This piece hangs a servo motor under a reducer and keeps the reducer's oil off the motor. The datum is the underside of an iron deck, faced 140 mm across, with a 102 mm H7 bore up through its 21 mm.

- **Deck:** sixteen M6 cap heads project 6 mm below it on a 122 mm circle, the first at 11.25°. Between them are four M6 threads at ±22.5° and ±157.5°.
- **Motor:** its face lies 15 mm below the datum. It has a 70 mm pilot 3 mm high, M6 screws on a 90 mm circle at 45°, and a 20 mm journal.
- **Reducer:** a turning hub, 32 mm across, starts 9 mm above the datum.

The motor's seat must run true to the spigot in the bore within 0.02 mm. Peak torque is below 10 N m, in warm oil under slight pressure. It must draw out downward with the motor; 600 a year.

Running true within 0.02 mm decides the process: spigot, motor pilot and seal seat are all round and share an axis, so the flange is turned from 6061-T6. Holes and pockets are milled.

The body is 138 mm across and 15 mm thick, which sets the motor's distance. A 9 mm spigot centres it in the deck's bore and carries a groove for a 2 mm O-ring. The spigot is turned to 102 js6, so it sits at most 0.023 mm off centre in the H7 bore; at 101.97 mm it could sit up to 0.033 mm off. The tightest pair overlaps by 0.011 mm, so the flange may need light taps on its rim to go in and come out. Draw it out cold, because aluminium grows more than iron as it warms. The motor's seat is turned to 70 H7. Sixteen pockets, 11 mm across and 7 mm deep, swallow the reducer's screw heads, so the flange seats flat and comes off without disturbing them.

A 20 x 35 x 7 lip seal runs on the motor's journal. The chamber above it is opened to 44 mm, so only 7.5 mm need boring to the seal's fit. If the seal leaks, the oil runs down the shaft and meets the motor's own opening first. A groove 4.5 mm deep in the flange's lower face lets out only what gathers on the motor's pilot, and that runs down the motor's side, because the motor ends 40 mm from the axis and the groove has no floor beyond it. So the groove shows a leak and relieves its pressure, but doesn't keep it off the motor: order the motor with its own shaft seal. The motor's M6 threads are 17 mm deep and blind, so they open no path for oil.

The model, in CadQuery:

```python
"""Shoulder motor flange. z = 0 is the deck's upper side, 21 mm above the datum, and z points up to the reducer."""

import math
import cadquery as cq

LEAD_IN = 0.5
CLEAR = 6.6  # M6, ISO 273 medium
PITCH = 1
UNIT_PCD, UNIT_BORE = 122, 102  # size 40
RING_BOLTS = 16
DECK = 21
FLANGE_H, FLANGE_RIM, SPIGOT_Z, HEAD_POCKET, CHAMBER_D, CHAMBER_Z = 36, 8, -12, (11, 7), 44, -23.5
SEAL_D = 35
SEAL_LIP = 28
SEAL_Z = -31
WEEP, WEEP_R = (6.35, 4.5), 22  # a groove that lets out what gathers under the seal, at the motor's side
CORD_GROOVE = (2.65, 1.5)
SPIGOT_CORD_Z = -16
MOTOR_PILOT_D, MOTOR_PCD, MOTOR_BOLT = 70, 90, 6  # 1 kW
MOTOR_PILOT = 3
MOTOR_TAP = 17


def thread_hole(size, depth):
    """A blind thread up from z = 0, at its major diameter, then the rest of the drilled hole."""
    core, deep = (size - PITCH) / 2, depth + 4 * PITCH
    return (
        cq.Workplane("XZ")
        .polyline([(0, -0.5), (size / 2, -0.5), (size / 2, depth), (core, depth), (core, deep), (0, deep + 0.6 * core)])
        .close()
        .revolve(360, (0, 0, 0), (0, 1, 0))
        .val()
    )


def flange_profile():
    """Outside from the motor's face up, then inside from the spigot's end down. The spigot is turned to js6, and the motor's seat to H7, true to it within 0.02."""
    c, spigot, rim, seat = LEAD_IN, UNIT_BORE / 2, flange_d / 2, MOTOR_PILOT + 0.5 - FLANGE_H
    width, depth = CORD_GROOVE
    low, high = SPIGOT_CORD_Z - width / 2, SPIGOT_CORD_Z + width / 2
    outside = [
        (rim - c, -FLANGE_H), (rim, c - FLANGE_H), (rim, -DECK - c), (rim - c, -DECK), (spigot, -DECK),
        (spigot, low), (spigot - depth, low), (spigot - depth, high), (spigot, high),
        (spigot, SPIGOT_Z - c), (spigot - c, SPIGOT_Z),
    ]
    inside = [
        (CHAMBER_D / 2 + c, SPIGOT_Z), (CHAMBER_D / 2, SPIGOT_Z - c), (CHAMBER_D / 2, CHAMBER_Z),
        (SEAL_D / 2 + c, CHAMBER_Z), (SEAL_D / 2, CHAMBER_Z - c), (SEAL_D / 2, SEAL_Z),
        (SEAL_LIP / 2, SEAL_Z), (SEAL_LIP / 2, seat), (MOTOR_PILOT_D / 2, seat),
        (MOTOR_PILOT_D / 2, c - FLANGE_H), (MOTOR_PILOT_D / 2 + c, -FLANGE_H),
    ]
    return outside + inside


flange_d = UNIT_PCD + 2 * FLANGE_RIM

flange = cq.Workplane("XZ").polyline(flange_profile()).close().revolve(360, (0, 0, 0), (0, 1, 0))

head_pockets = (
    cq.Workplane("XY", origin=(0, 0, -DECK))
    .polarArray(UNIT_PCD / 2, 180 / RING_BOLTS, 360, RING_BOLTS)
    .circle(HEAD_POCKET[0] / 2)
    .extrude(-HEAD_POCKET[1])
)

# Between the ring bolts, and beside the motor.
angle = math.radians(360 / RING_BOLTS)
flange_holes = (
    cq.Workplane("XY", origin=(0, 0, -FLANGE_H - 1))
    .rect(UNIT_PCD * math.cos(angle), UNIT_PCD * math.sin(angle), forConstruction=True)
    .vertices()
    .circle(CLEAR / 2)
    .extrude(FLANGE_H + 2)
)

motor_thread = thread_hole(MOTOR_BOLT, MOTOR_TAP)
motor_holes = (
    cq.Workplane("XY", origin=(0, 0, -FLANGE_H))
    .polarArray(MOTOR_PCD / 2, 45, 360, 4)
    .eachpoint(lambda loc: motor_thread.moved(loc), True)
)

weep = (
    cq.Workplane("XY", origin=(-flange_d / 2, 0, -FLANGE_H))
    .slot2D(2 * (flange_d / 2 - WEEP_R) + WEEP[0], WEEP[0])
    .extrude(WEEP[1])
)

result = flange.cut(head_pockets).cut(flange_holes).cut(motor_holes).cut(weep)
```
